A 22.5 kg drone lands on rough ground on two runners, 120 of which are needed a year. Taking the point midway between the legs as datum, each runner passes through two plastic tees, bored 10.4 mm and 30 mm long, centred 94.5 mm ahead and behind, and carries a rubber sleeve just outside each tee that normally touches the ground. It should reach at least 200 mm both ways to catch the aircraft when it pitches, when a quarter of the weight, 55 N, may rest on one end, and it must not dig in when the aircraft drifts forward.

Tees and sleeves slide on from an end, so the runner is a plain round tube of one diameter: 10 × 1 mm in 6061-T6, anodised.

It runs 250 mm back from the datum. At the front it stays straight almost to 185 mm, then turns up by 20° and ends 230 mm ahead, so it rides over stubble. The bend's radius is 50 mm, five diameters, which the tube takes without flattening much. With a single bend, the other end stays straight for the tees and sleeves.

The worst lever is at the back, 140 mm from the tee's face. There 55 N gives 7.7 N m, and over a section modulus of 58 mm³ that is 133 MPa, about half of the alloy's yield.

The part in build123d (millimetres):

```python
"""Skid."""

from build123d import *

LEG_D = 10
SKID_WALL = 1
SKID_Y, SKID_RISE, SKID_TIP, SKID_R = (-250, 185), 20, 48, 50


def at(place, x=0, y=0, z=0):
    """A point of a local frame, in the runner's."""
    return tuple(round(v, 3) for v in (place * Pos(x, y, z)).position)


SKID_PATH = [(0, SKID_Y[0], 0), (0, SKID_Y[1], 0), at(Pos(0, SKID_Y[1], 0) * Rot(SKID_RISE, 0, 0), y=SKID_TIP)]
corners = SKID_PATH
radius = SKID_R
d = LEG_D
wall = SKID_WALL

with BuildPart() as part:
    with BuildLine() as path:
        FilletPolyline(*corners, radius=radius)
    with BuildSketch(Plane(corners[0], z_dir=Vector(corners[1]) - Vector(corners[0]))):
        Circle(d / 2)
        Circle(d / 2 - wall, mode=Mode.SUBTRACT)
    sweep(path=path.wire())

result = part.part
```
